Two levers in a striking clock each need a light return force: the counting lever on the front plate and the hammer on the back plate. One design should serve both, 600 a year.

Each lever is pushed 4.5 mm from its pivot with about 0.2 N at rest. The counting lever then moves away through 28 degrees, 2.2 mm at the contact, and must still be pushed at the end. The hammer moves against the force through 20 degrees, 1.6 mm. Above its plate, the counting lever lies at 1.3 to 2.5 mm and the hammer's stem at 4.3 to 5.1 mm.

The plates are 2.5 mm brass and can take an M1.6 screw anywhere up to 28 mm from the contact. The force should be adjustable at assembly.

The force may not fade over 2.2 mm of travel, so the spring must be soft. A 0.4 mm spring steel wire, 26 mm long, gives 0.044 N/mm. It is bent 10 degrees further than it sits, about 4.5 mm at the tip, which makes 0.2 N. After the counting lever's drop about 0.1 N is left. At 16 mm the rate would be 0.19 N/mm, and the force would be gone after 1 mm.

At the hammer's full lift the force is 0.27 N, and the wire sees 7 N mm, about 1,100 MPa, which hard-drawn spring wire bears.

One end is an open eye of 1.1 mm radius round the M1.6 screw. Turning the eye before the screw is tightened sets the force. The other end turns up from the plate in a 1 mm bend and stands 5.8 mm high, so the same leg reaches both levers.

CAD program (FreeCAD, mm):

```python
"""Long spring."""

import math
import FreeCAD as App
import Part
from FreeCAD import Vector

WIRE = 0.4
WIRE_EYE = 1.1
WIRE_LEG = 5.8
WIRE_BEND = 1
LONG_L = 26
length = LONG_L

z = WIRE / 2
bend_mid = WIRE_BEND * math.sqrt(0.5)

start = Vector(WIRE_EYE - length, 2 * WIRE_EYE, z)
eye_start = Vector(-length, 2 * WIRE_EYE, z)
eye_mid = Vector(-length - WIRE_EYE, WIRE_EYE, z)
eye_end = Vector(-length, 0, z)
bend_start = Vector(-WIRE_BEND, 0, z)
bend_middle = Vector(-WIRE_BEND + bend_mid, 0, z + WIRE_BEND - bend_mid)
bend_end = Vector(0, 0, z + WIRE_BEND)
leg_end = Vector(0, 0, WIRE_LEG)

path = Part.Wire(
    [
        Part.LineSegment(start, eye_start).toShape(),
        Part.Arc(eye_start, eye_mid, eye_end).toShape(),
        Part.LineSegment(eye_end, bend_start).toShape(),
        Part.Arc(bend_start, bend_middle, bend_end).toShape(),
        Part.LineSegment(bend_end, leg_end).toShape(),
    ]
)

profile = Part.Wire([Part.Circle(start, Vector(-1, 0, 0), WIRE / 2).toShape()])
spring = path.makePipeShell([profile], True, False)

result = spring
Part.show(result)
```
